Thirty wheel rims a year are needed for a cave rover with six driven wheels. The rim joins a bought rubber tyre to a drive hub. Datum: the wheel's mid-plane and axis, outboard positive.

- Tyre: its beads sit at 58 mm diameter, from 26 to 31 mm either side of the mid-plane, and must not slide off sideways. It is glued.
- Hub: 12 mm hexagon, 7 mm long, whose end face lies at −17.5 mm. An M4 screw with a 9 mm washer enters from outboard.
- Torque up to 1.08 N m; wheel load up to 30 N.
- The arm's nose, 18 mm in radius, comes up to −34 mm.
- Mud, water and grit; the wheel comes off with one screw.

Thirty a year don't pay for a mould, and ribs on both sides of a dished disc would be slow to mill. So the rim is printed in PA12 powder and painted.

The barrel is 2.2 mm thick with a 58 mm seat. Flanges of 64 mm diameter start at 31 mm from the mid-plane and hold the beads in. Overall width is 67 mm, which stays clear of the arm.

The hub ends well inboard, so the disc is dished to meet it. The hexagon pocket is 7 mm deep with 0.15 mm of play at each flat and a coned mouth for finding the hub. At 1.08 N m, with half of each flat bearing, its faces see about 4 MPa, little for nylon. The screw clamps a 3 mm web at the bottom of a 14 mm well, wide enough for washer and key.

The disc is only 2 mm thick; six ribs on each side carry the wheel load out to the barrel.

The model, in CadQuery:

```python
"""Rim. +z is the outer side."""

import math
import cadquery as cq

clear4 = 4.5
bearing_u = 56.5
wheel_u = 112
bead_r = 29
bead_out = 31
rim_r = 32
rim_half = 33.5
spokes = 6
hub_u = bearing_u
hub_l = 38
hex_af = 12
hex_l = 7
web_z, web_t = hub_u + hub_l - wheel_u, 3


def mirrored(half):
    """A section (r, z) completed about z = 0."""
    return half + [(r, -z) for r, z in half[::-1]]


barrel, dish = bead_r - 2.2, web_z - hex_l + 2

rim = (
    cq.Workplane("XZ")
    .polyline(mirrored([(barrel, rim_half - 2), (barrel + 2, rim_half), (rim_r, rim_half), (rim_r, bead_out), (bead_r, bead_out)]))
    .close()
    .revolve(360, (0, 0, 0), (0, 1, 0))
    .faces("<Z or >Z")
    .edges(cq.selectors.RadiusNthSelector(-1))
    .fillet(1.2)
)
hub = (
    cq.Workplane("XZ")
    .polyline([(0, dish - 2), (9, dish - 2), (11, dish), (barrel + 1, dish), (barrel + 1, dish + 2), (10, dish + 2), (10, 12), (7, 12), (7, web_z + web_t), (0, web_z + web_t)])
    .close()
    .revolve(360, (0, 0, 0), (0, 1, 0))
)
rim = rim.union(hub)

spoke = (
    cq.Workplane("XZ")
    .polyline([(8.5, dish + 1), (barrel + 1, dish + 1), (barrel + 1, rim_half - 4), (19, rim_half - 7), (8.5, 11)])
    .close()
    .extrude(1.4, both=True)
    .edges(cq.selectors.NearestToPointSelector((19, 0, rim_half - 7)))
    .fillet(12)
)
rib = (
    cq.Workplane("XZ")
    .polyline([(8.5, dish + 1), (8.5, dish - 2), (barrel + 1, 3 - rim_half), (barrel + 1, dish + 1)])
    .close()
    .extrude(1, both=True)
)
for k in range(spokes):
    angle = 360 / spokes * k
    rim = rim.union(spoke.rotate((0, 0, 0), (0, 0, 1), angle))
    rim = rim.union(rib.rotate((0, 0, 0), (0, 0, 1), angle))

rim = (
    rim
    .cut(cq.Workplane("XY", origin=(0, 0, web_z)).polygon(6, (hex_af + 0.3) / math.cos(math.pi / 6)).extrude(-hex_l))
    .cut(cq.Workplane(obj=cq.Solid.makeCone(7.4, 6, 1.4, cq.Vector(0, 0, dish - 2))))
    .cut(cq.Workplane("XY").circle(clear4 / 2).extrude(rim_half, both=True))
)

result = rim
```
